Each wrist joint of a kiosk's robot arm needs a body that holds reducer, motor and drive board and joins the next limb at right angles; 600 a year, indoors, in view and splashed with milk. Heights run along the joint's axis from the output face. A 60 x 5 mm lip seal sits at the face; a reducer 58 across ends at 36, and a motor case 58 across, with a 32 mm nose, starts at 40, both drawn together by eight M3 screws on a 52 circle. A board 60 across lies at 96, under a cap 68 across that meets the body on a plane tilted 24° through height 76. The limb's spigot, 56 across and up to 9 long, comes in at height 52, its collar 53 from the axis, with six radial M3 screws and, on the cap's side, a 4 mm clocking pin, all 48.5 from the axis. A rubber band 8 wide, stretched over the branch's end, covers them and keeps the milk out. Peak torque is 28 N m, and three leads pass from board to limb.

Two crossing tubes with a hollow between them are slow to mill from bar, and 600 a year don't pay for a die with slides. Investment casting in A356 gives the T-shape and its cored branch; the seats are then milled, and the outside is painted.

The barrel is 68 across, which leaves 4 mm of wall round the seal and 5 round the reducer, or 3.5 where the branch's hollow lies behind it. A 4 mm web between reducer and motor takes the screws' clamping from both sides, so one ring of screws holds both.

The branch is 64 across with a 56 socket, 9 deep. As a plain ring it sees 28,000 / 10,650 = 2.6 MPa, so the screw holes cost nothing that matters. These are countersunk, and the pin has an open slot, so the limb slides straight in. The branch's hollow stays closed toward the reducer, which keeps its grease in, and opens above the web, where the leads come over from the board.

CAD program (build123d, mm):

```python
"""Small housing."""

import math
from types import SimpleNamespace
from build123d import *

BRANCH_Z = 52
CAP_SLANT = 24
GAP = 1
SOCKET_DEPTH = 9
SEAM_SCREW_Z = -5.5
SEAL_W = 5
WEB_Z = 36
CASE_Z = 40
NOSE_D = 32
SLIP = 0.04
LEAD_IN = 0.5
STOCK = 0.8
SEAM_SCREWS = 6
SEAM_HOLE = (3.2, 6.8)
SEAM_PIN = (4, 8)
PIN_SLOT = 7
SMALL = SimpleNamespace(name="Small", d=68, neck=64, reach=53, rim=76, top=110, edge=4, dish=36, waist=50, flare=18, tube_bore=44, socket=56, cored=53, room=61, seal=60, land=45,
                        pocket=40, gear=58, race=42, flex=44, bolts=52, posts=52, hub=31, hub_screw=3, screws=8, stator=46, rotor=26, brake=40, brake_pcd=33, leads=20,
                        board=60, notch=16, watts=70, rated=8, peak=28)
CUT = Mode.SUBTRACT
Z = Vector(0, 0, 1)


def polar(radius, angle):
    return radius * math.cos(math.radians(angle)), radius * math.sin(math.radians(angle))


def facing(point, way):
    """A place on a face, with z out of the material."""
    return Plane(point, z_dir=way).location


def bolt_circle(pcd, count, start, z, way=Z):
    return [facing((*polar(pcd / 2, start + 360 * k / count), z), way) for k in range(count)]


def ring_of(size, pcd, z):
    """A ring of screws that go in from the output side."""
    return bolt_circle(pcd, size.screws, 180 / size.screws, z, -Z)


def radial(size, d, seam=Location()):
    """The radial screws of a seam, on diameter d."""
    return [seam * Rot(0, 0, 360 * (k + 0.5) / SEAM_SCREWS) * Pos(d / 2, 0, SEAM_SCREW_Z) * Rot(0, 90, 0) for k in range(SEAM_SCREWS)]


def branch_seam(size):
    return Pos(size.reach + GAP, 0, BRANCH_Z) * Rot(0, 90, 0)


def rim_plane(size, lift=0):
    return Plane(Pos(0, 0, size.rim + lift) * Rot(0, -CAP_SLANT, 0))


def block(x0, x1, y0, y1, z0, z1, r=0, plane=Plane.XY, mode=Mode.ADD):
    """A rectangle with corners of radius r, extruded from z0 to z1."""
    with BuildSketch(plane.offset(z0)) as outline:
        with Locations(((x0 + x1) / 2, (y0 + y1) / 2)):
            RectangleRounded(x1 - x0, y1 - y0, r) if r else Rectangle(x1 - x0, y1 - y0)
    extrude(outline.sketch, z1 - z0, dir=plane.z_dir, mode=mode)


def disc(d, z0, z1, bore=0, at=((0, 0),), plane=Plane.XY, mode=Mode.ADD):
    """Circles or rings, extruded from z0 to z1."""
    with BuildSketch(plane.offset(z0)) as outline:
        with Locations(*at):
            Circle(d / 2)
            if bore:
                Circle(bore / 2, mode=CUT)
    extrude(outline.sketch, z1 - z0, dir=plane.z_dir, mode=mode)


def outline_of(points, plane):
    with BuildSketch(plane) as outline:
        with BuildLine():
            Polyline(*points, close=True)
        make_face()
    return outline.sketch


def turned(*steps, mode=Mode.ADD):
    """A half section of (diameter, z), or (diameter, z, chamfer), revolved about z."""
    corners, points = [Vector(s[0] / 2, s[1]) for s in steps], []
    for k, (corner, step) in enumerate(zip(corners, steps)):
        beside = corners[k - 1], corners[(k + 1) % len(corners)]
        points += [corner + (b - corner).normalized() * step[2] for b in beside] if len(step) > 2 else [corner]
    revolve(outline_of(points, Plane.XZ), Axis.Z, mode=mode)


def holes(places, d, depth, blind=False, sink=0):
    """Drilled holes; a blind one ends in the drill's point."""
    mouth = [(sink + 0.4, 0.2), (d, (d - sink) / 2)] if sink else [(d, 0)]
    with BuildPart() as tool:
        turned((0, mouth[0][1]), *mouth, (d, -depth), (0, -depth - 0.3 * d * blind))
    with Locations(*places):
        add(tool.part, mode=CUT)


def seam_holes(size, seam):
    """Countersunk holes in a socket's wall, and the slot for the spigot's pin, which the band covers."""
    holes(radial(size, size.neck, seam), SEAM_HOLE[0], 6, sink=SEAM_HOLE[1])
    half = (SEAM_PIN[0] + SLIP) / 2
    block(-size.neck / 2 - 1, 1 - size.socket / 2, -half, half, -GAP - PIN_SLOT, 0, plane=Plane(seam), mode=CUT)


def branch_room(size, stock=0):
    """The hollow of a housing's side branch: closed toward the reducer, open toward the board."""
    with BuildPart() as part:
        disc(size.cored, 0, size.reach + 30, at=[(0, BRANCH_Z)], plane=Plane.YZ)
        disc(size.socket - 2 * stock, size.reach - SOCKET_DEPTH + stock, size.reach + 30, at=[(0, BRANCH_Z)], plane=Plane.YZ)
        disc(size.room, 0, size.top, mode=CUT)
        disc(size.room + 4, 0, CASE_Z + 3, mode=CUT)
    return part.part


def housing_outside(size, stock=0):
    """The T-shaped skin; a casting has stock on the faces that are machined."""
    with BuildPart() as part:
        disc(size.d, -stock, size.top, plane=Plane.XY.rotated((0, 0, 180)))
        disc(size.neck, 0, size.reach + stock, at=[(0, BRANCH_Z)], plane=Plane.YZ)
        fillet(part.edges().filter_by(GeomType.BSPLINE), 2.5)
        split(bisect_by=rim_plane(size), keep=Keep.BOTTOM)
    return part.part


size = SMALL

with BuildPart() as part:
    add(housing_outside(size))
    turned((0, 0), (size.seal + 2 * LEAD_IN, 0), (size.seal, LEAD_IN), (size.seal, SEAL_W), (size.gear, SEAL_W), (size.gear, WEB_Z), (NOSE_D, WEB_Z),
           (NOSE_D, CASE_Z), (size.gear + 1, CASE_Z), (size.gear + 1, BRANCH_Z), (0, BRANCH_Z), mode=CUT)
    disc(size.room, CASE_Z + STOCK, size.top, mode=CUT)
    add(branch_room(size), mode=CUT)
    chamfer(part.faces().sort_by(Axis.X)[-1].inner_wires()[0].edges(), LEAD_IN)
    holes(ring_of(size, size.bolts, WEB_Z), 3.4, CASE_Z - WEB_Z)
    seam_holes(size, branch_seam(size))

result = part.part
```
